At the centre of a robot finger's knuckle two axes cross at right angles, and this part joins them. The bend axis is a 3 mm hardened pin, 20 mm long, that must turn with the part and carries a gear on each side, with inner faces 4.35 mm from the crossing. On the spread axis the finger turns by 20° each way on two short 3 mm pins, one from each end, held in parts whose faces lie 3.65 mm from the crossing. At peak torque the tooth forces load one of these short pins with about 690 N. It works greased and indoors, and 1,500 are needed a year.

The part is two crossed cylinders, which mould easily in 420 steel. Drilling and reaming both ways in one jig then makes the axes meet.

The spread axis sets the barrel. 690 N on a bush with a 3 mm bore, 2 mm long, is 115 N/mm², within the 140 that a steel-backed PTFE bush bears while moving. Its flange is 6.5 mm across, so the barrel is 7 mm, which leaves 1.5 mm of steel round the 4 mm seat. The barrel is 6.2 mm long; two 0.5 mm flanges and 0.05 mm of play at each end fill the 7.3 mm between the finger's faces.

The bend pin is pressed through a 5.2 mm hub, reamed to 2.98 mm so that it grips. The hub ends 0.04 mm short of the gears on each side.

CAD program (FreeCAD, mm):

```python
"""Knuckle cross."""

import FreeCAD as App
import Part
from FreeCAD import Vector

Y = Vector(0, 1, 0)
Z = Vector(0, 0, 1)
RUNNING = 0.04
PIN_GRIP = 0.01  # the hole for the bend pin is twice so much under size
LEAD_IN = 0.2
PIVOT = 3  # the journals and pin holes of all finger joints
PIVOT_BUSH_OUTSIDE = 4
SIDE_GEAR_IN = 4.35
CROSS_D, CROSS_HALF, CROSS_HUB, CROSS_SHOULDER = 7, 3.1, 5.2, SIDE_GEAR_IN - RUNNING


def bore(part, d, start, way, depth, lead=0.0):
    """A round hole, with a lead-in or countersink of that width at its mouth."""
    part = part.cut(Part.makeCylinder(d / 2, depth, start, way))
    if lead:
        part = part.cut(Part.makeCone(d / 2 + lead, d / 2, lead, start, way))
    return part


def cross_blank():
    barrel = Part.makeCylinder(CROSS_D / 2, 2 * CROSS_HALF, Z * -CROSS_HALF, Z)
    hub = Part.makeCylinder(CROSS_HUB / 2, 2 * CROSS_SHOULDER, Y * -CROSS_SHOULDER, Y)
    return barrel.fuse(hub).removeSplitter()


def make_knuckle_cross():
    """The bend pin is pressed through its hub; its barrel holds the bushes of the spread axis."""
    part = bore(cross_blank(), PIVOT_BUSH_OUTSIDE, Z * CROSS_HALF, Z * -1, 2 * CROSS_HALF)
    return bore(part, PIVOT - 2 * PIN_GRIP, Y * CROSS_SHOULDER, Y * -1, 2 * CROSS_SHOULDER,
                LEAD_IN + PIN_GRIP)


result = make_knuckle_cross()
Part.show(result)
```
